We hold a toothed belt at three places in a telescopic arm, and need the jaw that grips its toothed side. One jaw sits at each end of the open belt and one on its other run.

- Belt: HTD 8M, 20 mm wide, 8 mm pitch, teeth 3.2 mm high.
- A clamp plate presses on the belt's smooth back. It has four 5.5 mm holes, 29 mm apart across the belt and 40 mm along it, and its screws come through toward the jaw.
- The jaw lies inside the belt's loop, in a gap 42.7 mm wide. Guide blocks pass 10.4 mm from the belt's toothed face, and the slightly wider plate they are bolted to passes 10.2 mm from it.
- The two end jaws stand in line, 64 mm from centre to centre.

Peak pull is 1.9 kN, when the arm brakes on its way down. The jaw must not let the belt creep. Nine hundred a year.

Clamping by friction could creep, so the teeth carry the pull. Seven pockets at 8 mm pitch take 1,900/7 = 270 N each. On a tooth flank of 20 x 3.2 mm that is about 4 MPa.

The jaw is 58 mm long, which leaves 6 mm between the two end jaws. An eighth pocket would use up that gap and leave end walls of only 1 mm.

Width is 40 mm in the 42.7 mm gap. Thickness is 9 mm, 1.4 mm clear of the passing blocks and 1.2 mm clear of their plate, with 5.5 mm left under the pockets. These are 3.5 mm deep, 0.3 mm more than the teeth, so the belt lies on the lands between them and is squeezed there.

The clamp's screws go into four M5 threads through the jaw's full thickness, which saves nuts where there is no room for them. I mill it from 6061-T6 plate; at 900 a year, pockets and outline are short cutter paths.

The model, in FreeCAD:

```python
"""Belt jaw."""

import FreeCAD as App
import Part
from FreeCAD import Vector

BELT_PITCH = 8
BELT_W = 20
BELT_TOOTH = 3.2
JAW_W, JAW_L, JAW_T, JAW_TEETH, JAW_ROOM, JAW_SCREWS = 40, 58, 9, 7, 0.3, (29, 40)
HEAD_JAW_SCREW_D = 5


def grid(across, up, at=(0, 0)):
    return [(at[0] + i * across / 2, at[1] + j * up / 2) for i in (-1, 1) for j in (-1, 1)]


def rounded_block(width, length, depth, radius, y=0):
    """A block with rounded upright edges, from z = 0 down to the depth."""
    block = Part.makeBox(width, length, depth, Vector(-width / 2, y - length / 2, -depth))
    upright = [e for e in block.Edges if e.BoundBox.ZLength > depth / 2]
    return block.makeFillet(radius, upright)


jaw = rounded_block(JAW_W, JAW_L, JAW_T, 2)

# a pocket for each of the belt's teeth
cuts = [rounded_block(BELT_W + 3.6, 5.8, BELT_TOOTH + JAW_ROOM, 1.7, (i - (JAW_TEETH - 1) / 2) * BELT_PITCH)
        for i in range(JAW_TEETH)]

# the screws' tapped holes, through the jaw
cuts += [Part.makeCylinder(HEAD_JAW_SCREW_D / 2, JAW_T + 1, Vector(x, y, -JAW_T - 0.5))
         for x, y in grid(*JAW_SCREWS)]

result = jaw.cut(cuts)
Part.show(result)
```
